This is the face of a humanoid reception robot. Take the point where the vertical turning axis crosses the line through the ears as the datum, with y backward. On each side the face closes round half of an ear housing, 74.8 mm in diameter, from x = 106 to 136. It ends at y = 0; the back of the head, which comes off, begins 1 mm behind that.

A camera looks forward on the centreline, 15 mm below the ears, with its 14 mm barrel ending at y = -117. A smoked pane of 164 x 76 mm, centred at the same height, is to be bonded behind the eyes and must hide the rest of the inside. The head turns 45 degrees each way over a fixed disc, 144 mm across, 77 to 79 mm below the datum, and over a chest collar that ends at 80 mm below. It carries only its own weight and the odd push. We need 200 a year.

With so little load, weight high up matters more than strength, so the face is a 2.5 mm shell. I form it in ABS under vacuum, since 200 a year won't pay for an injection tool, and rout the eyes afterwards.

The eye window is two rounded lobes joined by a bridge, 144 x 54 mm overall. The pane behind it then keeps a rim of about 10 mm for the bond all round. The bridge is 15 mm high, so the 14 mm barrel looks out between the eyes without a hole of its own. Its corners are rounded by 14 mm.

At the ears the skin runs out into half tubes of 40 mm outer radius, trimmed at x = ±136. Their inside fits the housings with room for a thin bond. The lower edge lies 78 mm below the datum, 2 mm above the collar, and its opening is wide enough to turn round the disc. A raised forelock ends in a crisp brow.

CAD program (CadQuery, mm):

```python
"""Head front. z is measured from the floor, so the brief's datum lies at z = EAR_Z."""

import math
import cadquery as cq

LIMB_WALL = 2.5
BOND = 0.08  # a bond line, and what each half stands back from the parting
EAR_Z = 1393
CHIN_Z = 1315
EAR_X = 136
EAR_R = 40
HEAD_ROWS = [(-30, 104, 104, 124, 116), (0, 107, 107, 127, 119), (30, 104, 104, 124, 116), (60, 95, 95, 111, 107), (85, 81, 80, 92, 92), (104, 62, 62, 68, 70),
             (113, 50, 50, 53, 54), (124, EAR_R, EAR_R, EAR_R, EAR_R), (160, EAR_R, EAR_R, EAR_R, EAR_R)]
BROW_W, BROW_Z, BROW_RISE = 92, 27, 5
EYE_X, EYE_Z, EYE_R, BRIDGE_H, BRIDGE_R = 43, 1378, 27, 15, 14
LOFT = (-156, 156, 5)  # start, end and step of the skin's sections


def along(rows, s):
    """The row at s, on smooth curves that pass through the given rows and never overshoot them."""
    s = min(max(s, rows[0][0]), rows[-1][0])
    k = min(sum(row[0] <= s for row in rows) - 1, len(rows) - 2)
    h = rows[k + 1][0] - rows[k][0]
    t, out = (s - rows[k][0]) / h, []
    for i in range(1, len(rows[0])):
        before, here, after = [(rows[j + 1][i] - rows[j][i]) / (rows[j + 1][0] - rows[j][0]) for j in (max(k - 1, 0), k, min(k + 1, len(rows) - 2))]
        p, q = [2 * a * here / (a + here) if a * here > 0 else 0 for a in (before, after)]
        out.append((1 + 2 * t) * (1 - t) ** 2 * rows[k][i] + t * (1 - t) ** 2 * h * p + t * t * (3 - 2 * t) * rows[k + 1][i] + t * t * (t - 1) * h * q)
    return out


def ease(value, start, end):
    """Runs smoothly from 0 at start to 1 at end."""
    t = min(max((value - start) / (end - start), 0), 1)
    return t * t * (3 - 2 * t)


def head_skin(x, turn):
    """The point of the head's front at x and a turn from 0 (the top) to pi."""
    top, under, front, _ = along(HEAD_ROWS, abs(x))
    z, d = (top - under + math.cos(turn) * (top + under)) / 2, math.sin(turn) * front
    # raised forelock, which ends in the brow
    brow = BROW_Z + 18 * (2 * x / BROW_W) ** 2
    lift = BROW_RISE * ease(abs(x), BROW_W / 2 + 10, BROW_W / 2 - 6) * ease(z, brow - 5, brow + 6) * ease(z, 95, 45)
    z, d = [v * (1 + lift / math.hypot(z, d)) for v in (z, d)]
    return x, -d, z + EAR_Z


def inward(a, b, c, d):
    """The unit normal of the skin between its neighbours a, b across and c, d along."""
    u, v = [q - p for p, q in zip(a, b)], [q - p for p, q in zip(c, d)]
    n = [u[i - 2] * v[i - 1] - u[i - 1] * v[i - 2] for i in range(3)]
    return [-w / math.hypot(*n) for w in n]


def net():
    """The half skin as rows of points with their inward normals, evenly spaced over its surface."""
    start, end, step = LOFT
    fine = [start + (end - start) * k / 400 for k in range(401)]
    run = [0]
    for a, b in zip(fine, fine[1:]):
        run.append(run[-1] + max(math.dist(head_skin(a, t), head_skin(b, t)) for t in (0, 0.8, math.pi / 2, math.pi)))
    count, table = round(run[-1] / step), list(zip(run, fine))
    levels = [along(table, run[-1] * k / count)[0] for k in range(count + 1)]
    girth = max(sum(math.dist(head_skin(s, k * math.pi / 20), head_skin(s, (k + 1) * math.pi / 20)) for k in range(20)) for s in levels)
    last = 2 * round(girth / step / 2)
    grid = [[head_skin(s, k * math.pi / last) for k in range(last + 1)] for s in levels]
    return [[(p, inward(row[max(k - 1, 0)], row[min(k + 1, last)], grid[max(i - 1, 0)][k], grid[min(i + 1, count)][k])) for k, p in enumerate(row)]
            for i, row in enumerate(grid)]


def under(rows, depth, rim):
    """The rows moved depth under the skin. Their ends lie at y = rim, and the first and the last row stay flat."""
    return [[cq.Vector(p[0] + n[0] * depth if 0 < i < len(rows) - 1 else p[0],
                       p[1] + n[1] * depth if 0 < k < len(row) - 1 else rim,
                       p[2] + n[2] * depth) for k, (p, n) in enumerate(row)]
            for i, row in enumerate(rows)]


def spline(points):
    return cq.Edge.makeSpline(points, parameters=[float(k) for k in range(len(points))])


def half_shell(outer, inner):
    """The wall between two depths under the skin, up to its parting."""
    rows = net()
    pairs = zip(*[under(rows, depth, -BOND) for depth in (outer, inner)])
    return cq.Solid.makeLoft([
        cq.Wire.assembleEdges([cq.Edge.makeLine(b[0], a[0]), spline(a), cq.Edge.makeLine(a[-1], b[-1]), spline(b[::-1])])
        for a, b in pairs
    ])


def eye_window(depth):
    """Two lobes and the bridge between them."""
    front = cq.Workplane("XZ", origin=(0, 0, EYE_Z))
    lobes = front.pushPoints([(-EYE_X, 0), (EYE_X, 0)]).slot2D(4 + 2 * EYE_R, 2 * EYE_R).extrude(depth)
    bridge = front.rect(2 * EYE_X, BRIDGE_H).extrude(depth)
    corners = cq.selectors.BoxSelector((-EYE_X / 2, -depth, EYE_Z - EYE_R), (EYE_X / 2, 0, EYE_Z + EYE_R))
    return lobes.union(bridge).edges("|Y").edges(corners).fillet(BRIDGE_R)


limits = cq.Workplane("XY", origin=(0, 0, CHIN_Z)).box(2 * EAR_X, 800, 1600 - CHIN_Z, centered=(True, True, False))

result = (
    cq.Workplane(obj=half_shell(0, LIMB_WALL))
    .intersect(limits)
    .cut(eye_window(200))
)
```
